Behind a robot's elbow, nine leads leave a cast passage next to a belt drive. Grinding dust must stay out, and the leads must not chafe on the casting when the arm shakes.

- The passage is 64 mm wide and 25 mm high, with 7 mm corners. It runs straight for about 20 mm.
- Leads: one welding cable of 18 mm; four leads of 8 mm; three of 5 mm; one of 3.5 mm.
- The welding cable comes up at one end of the width. The thinnest leads go on to the wrist and should lie at the other end, in the upper half.
- Plugs are already on the leads and are larger than the passage's share for each.
- Oil mist, 0 to 45 °C. No load but the leads' own shaking.
- 400 a year.

A soft plug fills the passage and gives each lead a hole of its own size. NBR stands the oil mist. It is cut from 4 mm sheet, so no mould is needed, and 4 mm is stiff enough to stay upright once glued in.

The outline is that of the passage, 64 × 25 mm. The 18 mm cable takes one end for most of the height. The other eight leads lie in two rows 11 mm apart: three below, and five above that end with the 3.5 mm lead in the far corner. At least 2 mm of rubber stays between any two holes and 2.5 mm towards the edge; thinner webs would tear as the leads are laid in.

The holes are cut closed. The fitter slits the rubber to each one and lays the lead in sideways, so the plugs never have to pass.

The part in CadQuery (millimetres):

```python
"""Cable grommet. x runs across the passage, from the arm's middle plane, and y up it, from the elbow's axis: the passage lies at x 34 to 98 and y 108 to 133."""

import cadquery as cq

WELDING_D = 18
PASSAGE_BACK = (34, 98, 108, 133, 7)
GROMMET_THICK = 4
LANES = {"welding": (WELDING_D, 86.5, 121), "J3 power": (8, 70.5, 114.5), "J3 encoder": (5, 60, 114.5), "feeder": (8, 49, 114.5),
         "J4": (8, 70.5, 125.5), "J5": (8, 60.5, 125.5), "J6 power": (5, 52, 125.5), "J6 encoder": (5, 45, 125.5), "shock sensor": (3.5, 38.5, 125.5)}  # diameter, x, y in the grommet

u0, u1, v0, v1, r = PASSAGE_BACK
grommet = (
    cq.Workplane("XY", origin=(u0, v0, 0))
    .box(u1 - u0, v1 - v0, GROMMET_THICK, centered=False)
    .edges("|Z")
    .fillet(r)
)

for d, x, y in LANES.values():
    grommet = grommet.cut(cq.Workplane("XY", origin=(x, y, 0)).circle(d / 2).extrude(GROMMET_THICK))

result = grommet
```
